When a pool robot drives backward, dirt should be steered toward the suction slot in its belly rather than slip past the ends. A soft strip on each side does this: two a robot, 40,000 a year.
- The belly is a 3 mm plastic floor, its underside 20 mm above the pool floor.
- Three 3.6 mm holes, 23 mm apart in a straight line, are there to hold the strip. It must go on by hand, from below, and stay without loose hardware.
- Sweep at least 60 mm along that line.
- Leave 5 to 8 mm over the pool floor, and give way to stones and steps.
- Inside the hull, nothing may rise more than 5 mm above the floor.
- Chlorinated water, 10 to 35 °C.

The strip has to bend over stones and also fasten itself, so it is one piece of soft TPE, injection moulded.

Three plugs rise from its foot. Each has a 3.6 mm neck as long as the floor is thick, a 5 mm head and a tapered tip. The tip leads the head through the hole, and the head springs out behind it. It stands 3 mm above the floor inside. The same softness lets the heads be stripped from the mould without slides.

The foot is 62 × 9 × 2 mm and lies flat on the belly. From it a blade hangs to 14 mm in all, which leaves 6 mm over the pool floor. It thins from 2.4 to 1.4 mm, so it bends over most of its height and not only at the foot. Two slits, 1.2 mm wide, divide it into three fingers, and a stone lifts one without lifting the rest.

The part in FreeCAD (millimetres):

```python
"""Short strip."""

import FreeCAD as App
import Part
from FreeCAD import Vector

FIN_PITCH = 18
HULL_WALL = 3
STRIPS = {"long": ((-31, 92), 13, 170), "short": ((-42, 92), 147, 62)}  # start, heading, length
STRIP_W, STRIP_H, STRIP_PLUGS = 9, 14, {"long": 5, "short": 3}
PLUG_D, PLUG_HEAD, PLUG_H = 3.6, 5, 3  # rubber plugs


def block(x0, x1, y0, y1, z0, z1):
    return Part.makeBox(x1 - x0, y1 - y0, z1 - z0, Vector(x0, y0, z0))


def plug(x, y, through):
    """A rubber plug that is pushed through a wall."""
    stem = Part.makeCylinder(PLUG_D / 2, through, Vector(x, y, 0))
    head = Part.makeCylinder(PLUG_HEAD / 2, 0.6, Vector(x, y, through))
    tip = Part.makeCone(PLUG_HEAD / 2, 1, PLUG_H - 0.6, Vector(x, y, through + 0.6))
    return stem.multiFuse([head, tip])


def strip_plugs(kind):
    length, count = STRIPS[kind][2], STRIP_PLUGS[kind]
    return [8 + k * (length - 16) / (count - 1) for k in range(count)]


kind = "short"

length = STRIPS[kind][2]
profile = [(-STRIP_W / 2, 0), (-STRIP_W / 2, -2), (-1.2, -2), (-0.7, -STRIP_H), (0.7, -STRIP_H), (1.2, -2), (STRIP_W / 2, -2), (STRIP_W / 2, 0)]
points = [Vector(0, y, z) for y, z in profile]
strip = Part.Face(Part.makePolygon(points + points[:1])).extrude(Vector(length, 0, 0))
strip = strip.multiFuse([plug(x, 0, HULL_WALL) for x in strip_plugs(kind)])
strip = strip.cut([block(x - 0.6, x + 0.6, -2, 2, -STRIP_H, -5) for x in range(FIN_PITCH, length - 8, FIN_PITCH)])

result = strip.removeSplitter()
Part.show(result)
```
